Above the AGV's battery we need a carrier for the control units, removable in one piece with everything on it.

Datum: x from the centreline, positive to the vehicle's right, y behind the wheel axle.

- Four frame lugs with M5 threads at x ±196, y 190 and 355; 8 mm spacers on them.
- Room: x ±280, y 155 to 400.
- M4 pairs (x, y): controller (−164, 363) (−16, 297); safety relay (−84, 263) (26, 187); radio (37, 288) (59, 376); contactor (159, 328) (101, 342); fuse (143, 285) (99, 285).
- Circuit board: M3 at x 43 and 183, y 173 and 253.
- The battery's socket, 60 × 40 mm, comes up through the carrier at (−132, 212) and stays behind when the carrier is lifted.

Units weigh about 1.5 kg. Screws must work from above, as the battery is below. Indoor use, 200 vehicles a year.

Nothing here needs a wall or a flange: 1.5 kg on four supports is light work for a flat sheet. It is 3 mm aluminium 5052, laser-cut, with no bends.

The outline is 412 × 225 mm with 8 mm corners. It reaches 10 mm past the frame screws at the sides and stops at y 160, inside the room given.

The battery below rules out loose nuts, so ten M4 and four M3 self-clinching nuts are pressed in from underneath. Their holes are drilled to size. The 8 mm spacers keep the nuts clear of the lugs' level.

The socket passes through a 66 × 46 mm window, 3 mm clear all round, so the tray lifts straight off over it once the cables are unplugged. Four plain 5.5 mm holes take the M5 screws from above.

CAD program (OpenSCAD, mm):

```openscad
// Control tray. x runs to the right, y forward from the wheel axle (the brief's y with a minus sign), z up from the floor.

$fn = 96;

SKIN = 2.5;
LEDGE_TOP = 175;
COVER_TOP = LEDGE_TOP - SKIN;
FRAME_T = 6;
RAIL_X = 180;
BATTERY = [340, 190, 110];
BATTERY_Y = -288;
BATTERY_FRONT = BATTERY_Y + BATTERY[1] / 2;
END_WALL_Y = BATTERY_FRONT + 1;
BATTERY_SOCKET = [60, 40];
BATTERY_SOCKET_X = -132;
BATTERY_SOCKET_GAP = 3;
BATTERY_SOCKET_Y = END_WALL_Y - BATTERY_SOCKET[1] / 2;
ALU_T = 3;
PANEL_SPACER = 8;
TRAY_W = 412;
TRAY_FROM = -385;
TRAY_TO = -160;
TRAY_LUG = 24;
TRAY_SCREW_Y = [-355, -190];
TRAY_TOP = COVER_TOP + PANEL_SPACER + ALU_T;
TRAY_SCREW_X = RAIL_X + FRAME_T + TRAY_LUG / 2 - 2;
FOOT_L = 13;

// length and width of the cases
CONTACTOR = [44, 44];
FUSE = [30, 14];
CONTROLLER = [134, 96];
RELAY = [96, 106];
RADIO = [74, 52];

IO_SCREWS = [for (x = [-70, 70], y = [-40, 40]) [x, y]];
CLEAR_5 = 5.5;
CLINCH_HOLE_3 = 4.2;  // self-clinching nuts
CLINCH_HOLE_4 = 5.4;
SIDES = [1, -1];  // right, left

TRAY_SCREWS = [for (side = SIDES, y = TRAY_SCREW_Y) [side * TRAY_SCREW_X, y]];
IO_PLACE = [113, -213];
LENGTHWISE = 90;
HALF_TURN = 180;

// case, place, turn
TRAY_UNITS = [
    [CONTROLLER, [-90, -330], 0],
    [RELAY, [-29, -225], 0],
    [RADIO, [48, -332], LENGTHWISE],
    [CONTACTOR, [130, -335], 0],      // charge contactor
    [FUSE, [121, -285], HALF_TURN],   // sense fuse
];

function foot_holes(case) = [
    for (way = [-1, 1])
        [way * (case[0] + FOOT_L + 1) / 2, way * max(case[1] / 2 - 15, 0)]
];

module bore(spots, diameter) {
    for (spot = spots)
        translate(spot)
            circle(d = diameter);
}

module rounded_rectangle(width, height, radius) {
    offset(r = radius)
        square([width - 2 * radius, height - 2 * radius], center = true);
}

module unit_screws(units) {
    for (unit = units)
        translate(unit[1])
            rotate(unit[2])
                bore(foot_holes(unit[0]), CLINCH_HOLE_4);
}

translate([0, 0, TRAY_TOP - ALU_T])
    linear_extrude(height = ALU_T)
        difference() {
            translate([0, (TRAY_FROM + TRAY_TO) / 2])
                rounded_rectangle(TRAY_W, TRAY_TO - TRAY_FROM, 8);

            translate([BATTERY_SOCKET_X, BATTERY_SOCKET_Y])
                rounded_rectangle(
                    BATTERY_SOCKET[0] + 2 * BATTERY_SOCKET_GAP,
                    BATTERY_SOCKET[1] + 2 * BATTERY_SOCKET_GAP,
                    5
                );

            unit_screws(TRAY_UNITS);

            translate(IO_PLACE)
                bore(IO_SCREWS, CLINCH_HOLE_3);

            bore(TRAY_SCREWS, CLEAR_5);
        }
```
